Please design the body of a rabbet plane: it carries every other piece, and the user holds it. Sizes run from the sole's heel end, the sole and the right face.

- Cutter: leaning back at 45°, in either of two places whose planes meet the sole at 140.5 and 196.5 mm. It is 2.5 mm thick, 38.5 mm wide for the first 23 mm up, then 24 mm centred 21 mm in.
- Clamp: an M6 screw square to each plane, 43 mm up it and 21 mm in, pulling 2,200 N. The cutter is also pressed 73 mm up.
- Spur: 2.3 mm thick, flush in the right face at 163.5 mm, 5.2 mm high; three 4 mm arms on an 8 mm hub reach 6.5 mm; it turns by quarters; M3 screw.
- Fence rod, 1/4-24: right at 126 mm, left at 155 mm, 5.5 mm high.
- Stop: No. 10-24 at 164.5 mm, 25.5 mm high; 2.5 mm V rib at 155.5 mm.

One hand pushes with 200 N, the other guides the front. Shavings must escape. Plane: 1.5 kg, 280 x 135 mm at most. Our foundry makes 3,000 yearly.

The cutter crosses the full 38 mm width, so both mouths cut the sole right through. One wall on the right, arched 18.5 mm high over each mouth, joins the pads; the left stays open for shavings.

That also suits sand casting in iron: the hollows draw to the left with 1.2° of draft, and only the handle needs a core. The wall is 6.5 to 8 mm thick beside the mouths and 3.7 to 5.2 mm behind, the sole 4 mm at its open edge, to save mass.

The beds are 4.5 mm thick and about 75 mm long, to back the cutter where it is pressed at 73 mm. A boss gives each M6 screw 10 mm of thread. The spur's pocket has four arms, so its three-armed knife seats at every quarter turn.

Handle and horn are cast in, which saves fitting. The handle is closed, so bow and neck share the 200 N push. Stock of 2.5 mm on sole and sides is milled off; then sole and right face are ground.

CAD program (build123d, mm):

```python
"""Body. Sole, wall, two beds and the closed handle in one casting.

X runs from the sole's heel end to the toe and Z up from the sole; Y = 0 is the middle of the width, the right face lies at Y = -19.
"""

from bisect import bisect
from functools import cache
from itertools import accumulate, pairwise
from math import copysign, cos, dist, radians, sin, sqrt
from build123d import *

LENGTH, WIDTH, HEIGHT = 210, 38, 53
RIGHT, LEFT = -WIDTH / 2, WIDTH / 2
STOCK, BED_STOCK = 2.5, 1.5  # left for machining: on sole and sides; on beds and mouths
PARTING, DRAFT, ROOT_R, CORNER_R = -14.5, 1.2, 2.5, 3.5
REAR_WALL, FRONT_WALL, WALL_EDGE_R, SOLE = 5.2, 8, 2, 4
WALL = [(0, -STOCK, 0), (0, 9, 7), (25.5, 16, 25), (42.5, 46, 10), (65, 46, 6), (70.5, 50, 4), (72, HEIGHT, 1.5),
        (178, HEIGHT, 22), (LENGTH, 28, 44), (LENGTH, -STOCK, 0)]
WALL_PANEL = [(25, 8, 0.5), (37, 18, 20), (48, 37.5, 6), (69, 38, 6), (77, 45, 4), (150, 45, 3), (150, 19.5, 2),
              (146, 19.5, 1.5), (144.5, 25.5, 4), (116, 25.5, 5), (109.5, 8, 4)]
RIB_X, RIB_T, RIB_H = 37.5, 4, 18.5
TOE_H = 18  # the toe meets the wall above the narrow leg of the arch
HORN = [(186.5, 43, 2), (186.5, 65.5, 3.5), (198, 65.5, 4.5), (193.5, 50.5, 25), (195, 36, 2)]
HORN_Y, HORN_EDGE_R = (-18, -8), 1.5
BED_ANGLE, REAR_BED, FRONT_BED = 45, 140.5, 196.5
BED_L, BED_T, TONGUE_Y, TONGUE_R = 76, 4.5, 11.5, 6
BED_WIDE_L, BED_MILLED_FROM, BED_BOSS_L, BED_BOSS_T, WEDGE_L = 26, 5, 10, 10, 20
BED_TAPER_TO = 65
MOUTH_FROM, MOUTH_TO, THROAT, ARCH_H, ARCH_R = -1.5, 5.5, 7.5, 18.5, 13.5
MOUTH_R = 4.5  # the end mill leaves the inside of the lip round
MOUTH = [(0, 0, MOUTH_R), (-ARCH_H, ARCH_H, MOUTH_R), (THROAT, ARCH_H, ARCH_R), (THROAT, 0, MOUTH_R)]
NOTCH = [(-6.7, 6, 1.6), (-ARCH_H - 0.7, ARCH_H, 1.6), (-5, ARCH_H, 1.6), (-1.5, 11, 1.6)]  # clears the cutter in the wall
CAST_WINDOW = [(5.5, -2.7, 3), (-13.5, 16.3, 2.5), (5.5, 16.3, 11)]
GRIP = [(-40.5, 22, -13, 25, -6.5, 6.5, 3), (-43, 22.5, -9, 25.5, -10, 10, 3), (-41.5, 30, -7, 31, -10, 10, 3),
        (-38.5, 43, -4, 44, -10, 10, 3), (-31, 60, 3, 57.5, -10, 10, 3), (-19.5, 73.5, 11.5, 67, -10, 10, 3),
        (-7.5, 84.5, 19.5, 75, -10, 10, 3), (-0.5, 95, 26, 80.5, -10, 10, 3), (-2, 105.5, 30, 84.5, -10, 10, 2.8),
        (-6, 114.5, 32, 88.5, -10, 10, 2.2), (-2.5, 119, 29.5, 94, -8.5, 8.5, 2), (3, 117.5, 23, 102, -5, 5, 2),
        (12, 112, 15, 109.5, -0.8, 0.8, 2)]
BOW = [(11, 76, 15, 73, -4, 4, 2.4), (21.5, 91, 27, 80, -8, 8, 2.4), (34.5, 93.5, 37.5, 85, -6, 6, 2.4),
       (46.5, 94, 45, 85.5, -5.5, 5.5, 2.4), (56.5, 88.5, 51.5, 82, -5.5, 5.5, 2.6), (61.5, 78, 53.5, 75.5, -5.5, 5, 3),
       (62.5, 66, 53, 66, -5.5, 4.5, 3.5), (63.5, 56, 51.5, 56, -5.5, 4, 4), (63.5, 49.5, 50.5, 49.5, -6.5, 3.5, 4),
       (66, 46, 48.5, 46, -12, 2, 4), (69, 43.5, 46, 43, -16.5, 0, 4), (66, 38, 44.5, 38, -16.5, -5, 3),
       (61, 33, 45, 33, -16.5, -12, 2.5)]
NECK = [(-21, 31, -12, 35, -4, 4, 2.5), (-18.5, 22, -7.5, 26.5, -7.5, 7.5, 2.5), (-11.5, 14.5, -4.5, 19.5, -8, 7, 2.5),
        (-5, 8.5, 1.5, 14, -12, 9.5, 3), (-1.2, 3.5, 8, 8.5, -17.5, 13, 4), (1.5, -1, 14, 2, -18, 17, 4)]
GRIP_PANEL = [(-35.5, 29, 1), (-32.5, 47, 50), (-22.5, 63, 40), (0, 84, 25), (5.5, 98, 15), (4, 109, 2.5),
              (16, 101.5, 30), (26.5, 90.5, 1), (3, 72, 50), (-10.5, 51, 50), (-15.5, 29, 1)]
PANEL_DEPTH, PANEL_DRAFT, GRIP_WEB, DIAMOND_BASE, DIAMOND_H = 1.5, 5, 11, 0.1, 0.5
PANELS = [(WALL_PANEL, RIGHT + PANEL_DEPTH, RIGHT - STOCK - 1), (GRIP_PANEL, -GRIP_WEB / 2, -GRIP_WEB),
          (GRIP_PANEL, GRIP_WEB / 2, GRIP_WEB)]  # the grip's left panel
WALL_CHEQUER, GRIP_CHEQUER = (1.7, 30), (2.1, 30)
ROD_D = 6.35
ROD_Z = 5.5
ROD_RIGHT_X = 126
NO10_D = 4.83
STOP_AT, GROOVE_X, GROOVE_W = (164.5, 25.5), 155.5, 2.5
ROD_LEFT_X, ROD_BOSS_X, ROD_BOSS_H, ROD_DEPTH, STOP_DEPTH = 155, 160, 12, 14, 12
SPUR_AT = (163.5, 5.2)
LOBE_W = 4
HUB_R = 4
POCKET_R = 7.5
SPUR_T = 2.3
POCKET_PLAY = 0.15
SPUR_SCREW_D = 3
SPUR_TAP_DEPTH = 10
AXIS_Y = 2
FULCRUM_AT = 43
FULCRUM_D = 6
UP = (Align.CENTER, Align.CENTER, Align.MIN)


def side(y):
    """The plane of a side view at y; it faces right."""
    return Plane.XZ.offset(-y)


def bed(foot, y=AXIS_Y):
    """The face of the bed that meets the sole at x = foot; its own y points right."""
    a = radians(BED_ANGLE)
    return Plane((foot, y, 0), x_dir=(-cos(a), 0, sin(a)), z_dir=(sin(a), 0, cos(a)))


def on_bed(foot, along, above, r=0):
    """A corner of a side view, given along and above a bed."""
    p = bed(foot).from_local_coords((along, 0, above))
    return (p.X, p.Z, r)


def outline(corners):
    """A face through corners (x, y, radius)."""
    with BuildSketch() as sketch:
        Polygon(*(c[:2] for c in corners), align=None)
        for x, y, radius in corners:
            if radius:
                fillet(sketch.vertices().sort_by_distance((x, y, 0))[0], radius)
    return sketch.face()


def drafted(face, y0, y1, angle=DRAFT):
    """A side view drawn out from y0 to y1, narrowing by the draft."""
    with BuildPart() as prism:
        extrude(side(y0) * face, amount=abs(y1 - y0), dir=(0, y1 - y0, 0))
        walls = [f for f in prism.faces() if abs(f.normal_at().Y) < 0.5]
        draft(walls, Plane((0, y0, 0), z_dir=(0, y1 - y0, 0)), angle)
    return prism.solid()


def parted(face, right, left, angle=DRAFT):
    """A side view drawn out both ways from the parting."""
    return drafted(face, PARTING, right, angle).fuse(drafted(face, PARTING, left, angle)).solid()


def room(corners, wall):
    """A hollow of the open left side, down to a wall of that thickness."""
    hollow = drafted(outline(corners), LEFT + STOCK, RIGHT + wall)
    return hollow.fillet(ROOT_R, hollow.faces().sort_by(Axis.Y)[0].edges())


def under_bed(foot):
    """Corners up the back of a bed, round its screw boss and along the taper to its tip."""
    low, high = FULCRUM_AT - BED_BOSS_L / 2, FULCRUM_AT + BED_BOSS_L / 2
    return [on_bed(foot, low - 5, -BED_T, 4), on_bed(foot, low, -BED_BOSS_T, 4), on_bed(foot, high, -BED_BOSS_T, 4),
            on_bed(foot, BED_TAPER_TO, -BED_T, 10), on_bed(foot, BED_L, -BED_T, 2), on_bed(foot, BED_L, 20, CORNER_R)]


def over_bed(foot):
    """Corners down the unmachined face of a bed into its mouth, which is cast closed."""
    front = THROAT - BED_STOCK
    return [on_bed(foot, BED_L + 24, BED_STOCK, CORNER_R), (foot + front, BED_STOCK * sqrt(2) - front, CORNER_R)]


def section(x0, z0, x1, z1, y0, y1, n):
    """A rounded section of the handle."""
    middle, a, b = Vector(x0 + x1, y0 + y1, z0 + z1) / 2, Vector(x1 - x0, 0, z1 - z0) / 2, Vector(0, y1 - y0, 0) / 2
    turns = [(cos(radians(angle)), sin(radians(angle))) for angle in range(0, 361, 15)]
    points = [middle + (a * c + b * s) / (abs(c) ** n + abs(s) ** n) ** (1 / n) for c, s in turns]
    ways = [way * radians(15) for way in (b, -a, -b, a, b)]
    return Wire([Edge.make_spline(points[6 * k:6 * k + 7], ways[k:k + 2], parameters=list(range(7)), scale=False) for k in range(4)])


def between(a, b, t):
    return [u + t * (v - u) for u, v in zip(a, b)]


def flowing(rows, count):
    """A smooth limb of the handle: the corners between its rows are eased, and count + 1 even sections are lofted."""
    for _ in range(4):
        rows = [rows[0], *(between(a, b, t) for a, b in pairwise(rows) for t in (0.25, 0.75)), rows[-1]]
    run = [0, *accumulate(dist(a[:6], b[:6]) for a, b in pairwise(rows))]
    spots = [(bisect(run, s := run[-1] * k / count) - 1, s) for k in range(count)]
    even = [between(rows[i], rows[i + 1], (s - run[i]) / (run[i + 1] - run[i])) for i, s in spots] + [rows[-1]]
    return Solid.make_loft([section(*row) for row in even])


def sunk(corners, floor, top):
    """The hollow of a panel."""
    return drafted(outline(corners), floor, top, -PANEL_DRAFT)


def chequering(corners, floor, top, pitch, angle):
    """The diamonds on a panel's floor: two sets of V grooves that cross."""
    hollow, up = sunk(corners, floor, top), copysign(1, top - floor)
    box = hollow.bounding_box()
    count = int(box.diagonal / pitch / 2) + 1
    teeth = [(i * pitch / 2, floor + up * (DIAMOND_BASE + i % 2 * DIAMOND_H)) for i in range(-2 * count, 2 * count + 1)]
    comb = Face(Wire.make_polygon([*teeth, (count * pitch, floor - up), (-count * pitch, floor - up)]))
    ridges = Pos(0, 0, -box.diagonal / 2) * Solid.extrude(comb, (0, 0, box.diagonal))
    one, other = (Pos(box.center().X, 0, box.center().Z) * Rot(0, a, 0) * ridges for a in (angle, -angle))
    return hollow & (one & other)


@cache
def diamonds():
    """The chequering of the wall, and of the grip's right and left side."""
    grip = chequering(*PANELS[1], *GRIP_CHEQUER)
    return chequering(*PANELS[0], *WALL_CHEQUER), grip, grip.mirror(Plane.XZ)


def lobes(reach, play, angles, tip_r):
    """The spur's hub with lobes at those angles, or its pocket."""
    with BuildSketch() as sketch:
        for angle in angles:
            with Locations(Rot(0, 0, angle)):
                Rectangle(2 * reach, LOBE_W + 2 * play, align=(Align.MIN, Align.CENTER))
        Circle(reach, mode=Mode.INTERSECT)
        Circle(HUB_R + play)
        for radius, corner_r in ((reach, tip_r), (HUB_R + play, 1)):
            fillet([v for v in sketch.vertices() if abs(Vector(v).length - radius) < 0.01 and abs(v.Y) > 1], corner_r)
    return sketch.face()


def spur_pocket():
    return Pos(*SPUR_AT) * lobes(POCKET_R, POCKET_PLAY, (0, 90, 180, 270), 1.8)


@cache
def body_casting():
    """The body with its machining stock, without its chequering."""
    sky, throat, back = HEIGHT + 20, THROAT - BED_STOCK, BED_T * sqrt(2)
    heel = [(-10, sky, CORNER_R), (-10, SOLE, CORNER_R)]
    rib = [(RIB_X - RIB_T / 2, SOLE, CORNER_R), (RIB_X - RIB_T / 2, RIB_H, 1.8),
           (RIB_X + RIB_T / 2, RIB_H, 1.8), (RIB_X + RIB_T / 2, SOLE, CORNER_R)]
    wedge = [(REAR_BED - WEDGE_L, SOLE, CORNER_R), (REAR_BED - WEDGE_L, WEDGE_L - back, 5)]
    rod_boss = [(REAR_BED + throat, ROD_BOSS_H, 5), (ROD_BOSS_X, ROD_BOSS_H, 7), (ROD_BOSS_X + 10, SOLE, 6),
                (FRONT_BED - SOLE - back, SOLE, CORNER_R)]
    toe = [(FRONT_BED + throat, TOE_H, 2.5), (LENGTH + 10, TOE_H, CORNER_R), (LENGTH + 10, sky, CORNER_R)]
    beside_tongue = [(BED_WIDE_L, -LEFT - STOCK - 1, 0), (BED_WIDE_L + 12, -TONGUE_Y, 8), (BED_L + 1, -TONGUE_Y, TONGUE_R),
                     (BED_L + 1, 0, 0), (BED_L + 9, 0, 0), (BED_L + 9, -LEFT - STOCK - 1, 0)]
    block = parted(outline(WALL), RIGHT - STOCK, LEFT + STOCK)
    with BuildPart() as casting:
        # wall, sole, rib and beds: what three hollows leave of the block
        add(block)
        add(room([*heel, *rib, *wedge, *under_bed(REAR_BED)], REAR_WALL), mode=Mode.SUBTRACT)
        add(room([*over_bed(REAR_BED), *rod_boss, *under_bed(FRONT_BED)], FRONT_WALL), mode=Mode.SUBTRACT)
        add(room([*over_bed(FRONT_BED), *toe], FRONT_WALL), mode=Mode.SUBTRACT)
        for y in (RIGHT + REAR_WALL, RIGHT + FRONT_WALL):
            inner = casting.edges().filter_by(Plane.XZ).filter_by_position(Axis.Y, y - 0.01, y + 0.01)
            fillet(inner.filter_by(lambda e: block.shell().distance_to(e @ 0.5) < 0.01), WALL_EDGE_R)
        # a window over each mouth; each bed narrows to a tongue
        for foot in (REAR_BED, FRONT_BED):
            add(parted(Pos(foot, 0) * outline(CAST_WINDOW), RIGHT - STOCK - 1, LEFT + STOCK + 1, -DRAFT), mode=Mode.SUBTRACT)
            with BuildSketch(bed(foot, 0).offset(-BED_BOSS_T - 2)):
                add(outline(beside_tongue))
            extrude(amount=BED_BOSS_T + 6, dir=bed(foot).z_dir, mode=Mode.SUBTRACT)
        # handle, horn and panels
        for rows, count in ((NECK, 10), (GRIP, 36), (BOW, 24)):
            add(flowing(rows, count))
        horn = parted(outline(HORN), *HORN_Y)
        ends = horn.faces().sort_by(Axis.Y)
        add(horn.fillet(HORN_EDGE_R, ends[0].edges() + ends[-1].edges()))
        add([sunk(*panel) for panel in PANELS], mode=Mode.SUBTRACT)
    return casting.part


with BuildPart() as body:
    add(body_casting())
    # sole, right face and left edge
    with Locations((LENGTH / 2, 0, 0)):
        Box(2 * LENGTH, WIDTH, LENGTH, align=UP, mode=Mode.INTERSECT)
    # beds, mouths and the holes of the fulcrum screws
    for foot in (REAR_BED, FRONT_BED):
        with Locations(bed(foot, RIGHT + FRONT_WALL) * Pos(BED_MILLED_FROM, 0)):
            Box(BED_L, WIDTH, BED_STOCK + 2 * ROOT_R, align=(Align.MIN, Align.MAX, Align.MIN), mode=Mode.SUBTRACT)
        extrude(side(LEFT) * Pos(foot, 0) * outline(MOUTH), amount=WIDTH, dir=(0, -1, 0), mode=Mode.SUBTRACT)
        extrude(side(RIGHT) * Pos(foot, 0) * outline(NOTCH), amount=FRONT_WALL, dir=(0, 1, 0), mode=Mode.SUBTRACT)
        with Locations((foot + MOUTH_FROM, 0, 0)):
            Box(MOUTH_TO - MOUTH_FROM, WIDTH, MOUTH_R, align=(Align.MIN, Align.CENTER, Align.CENTER), mode=Mode.SUBTRACT)
        with Locations(bed(foot) * Pos(FULCRUM_AT, 0)):
            Hole(FULCRUM_D / 2, BED_BOSS_T + 2)
    # seats of the fence rod and the depth stop
    with Locations(side(RIGHT) * Pos(ROD_RIGHT_X, ROD_Z), side(LEFT) * Pos(ROD_LEFT_X, ROD_Z) * Rot(180, 0, 0)):
        Hole(ROD_D / 2, ROD_DEPTH)
    with Locations(side(RIGHT) * Pos(*STOP_AT)):
        Hole(NO10_D / 2, STOP_DEPTH)
    with BuildSketch():
        with Locations((GROOVE_X, RIGHT - GROOVE_W / 2)):
            RegularPolygon(GROOVE_W, 4)
    extrude(amount=HEIGHT + 1, both=True, mode=Mode.SUBTRACT)
    # seat of the spur
    extrude(side(RIGHT) * spur_pocket(), amount=SPUR_T, dir=(0, 1, 0), mode=Mode.SUBTRACT)
    with Locations(side(RIGHT) * Pos(*SPUR_AT)):
        Hole(SPUR_SCREW_D / 2, SPUR_TAP_DEPTH)

result = body.part.fuse(*diamonds(), glue=True)
```
